- One half of a split belt pulley, fixed to its shaft. The other half slides to change the speed.
- Shaft: seat 15.03 mm, ending at a 16.95 mm shoulder that takes the belt's thrust. A 5 mm wide key stands 2 mm out of it.
- Belt: 22 mm wide at the outside, 8 mm thick, 26° between its flanks. Its outside radius moves between 25 and 58 mm.
- Datum is the shoulder. The belt's outer edge lies 16.6 mm from it at radius 25 and 9.0 mm at radius 58.
- Load: 236 N along the shaft and about 5 N m, at up to 3,400 rpm.
- The pulley may reach 60 °C. Grease must not be needed.
- Two per machine, so 800 a year.

The belt fixes the working face: a cone of 13° to the radial plane. The belt's inner edge comes in to radius 17 and its outer edge goes out to 58, so the face runs from radius 16 to 60.

At up to 3,400 rpm a light pulley is easier on shaft and bearings. I cast it in A356 and turn it to run true. The disc is 2.5 mm thick at the rim and 12.7 mm at the middle. A 6 mm hub behind it reaches the shoulder.

The bore is 15.00 mm, shrunk on the 15.03 mm seat, so no screw or clip stands in the belt's way. Aluminium grows more than steel, but at 60 °C the fit loses only 11 × 10⁻⁶ × 15 × 40 = 0.007 mm. A broached keyway, 5 mm wide and 2.3 mm deep, backs up the fit for torque. A 0.4 mm bevel at the bore's mouth leads it on.

The model, in FreeCAD:

```python
"""Fixed cone."""

import math
import FreeCAD as App
import Part
from FreeCAD import Vector

KEY = 5
KEY_TOP = 2.3
groove = 13
pulley_r, pulley_rim, pulley_bore, pulley_hub, pulley_flat = 60, 2.5, 15, 30, 16
pulley_t = pulley_rim + (pulley_r - pulley_flat) * math.tan(math.radians(groove))
fixed_hub = 6
hub_step = (16.3, 1)


def half(points):
    """A half section of (radius, z) points, to revolve about z."""
    corners = [Vector(r, 0, z) for r, z in points]
    return Part.Face(Part.makePolygon(corners + corners[:1]))


def keyway(d, wide=KEY):
    return Part.makeBox(d / 2 + KEY_TOP, wide, 200, Vector(0, -wide / 2, -100))


def cone_profile(hub):
    """A pulley cone whose back lies on z = 0; the face looks up, and the hub's end, at z = -hub, meets the shaft's shoulder. The step at the hub's root serves only the sliding half, which shares this profile."""
    r, (step_r, step) = pulley_hub / 2 + 0.005, hub_step
    return [(r - 0.6, -hub), (r, 0.6 - hub), (r, -step), (step_r, -step), (step_r, 0), (pulley_r, 0), (pulley_r, pulley_rim), (pulley_flat, pulley_t)]


def pulley_cone(hub, mouth):
    """mouth: the bore's profile, from the hub's end to where it is plain."""
    profile = half([*mouth[::-1], *cone_profile(hub), (mouth[-1][0], pulley_t)])
    return profile.revolve(Vector(0, 0, 0), Vector(0, 0, 1), 360)


fixed_mouth = [(pulley_bore / 2 + 0.4, -fixed_hub), (pulley_bore / 2, 0.4 - fixed_hub)]

result = pulley_cone(fixed_hub, fixed_mouth).cut(keyway(pulley_bore))
Part.show(result)
```
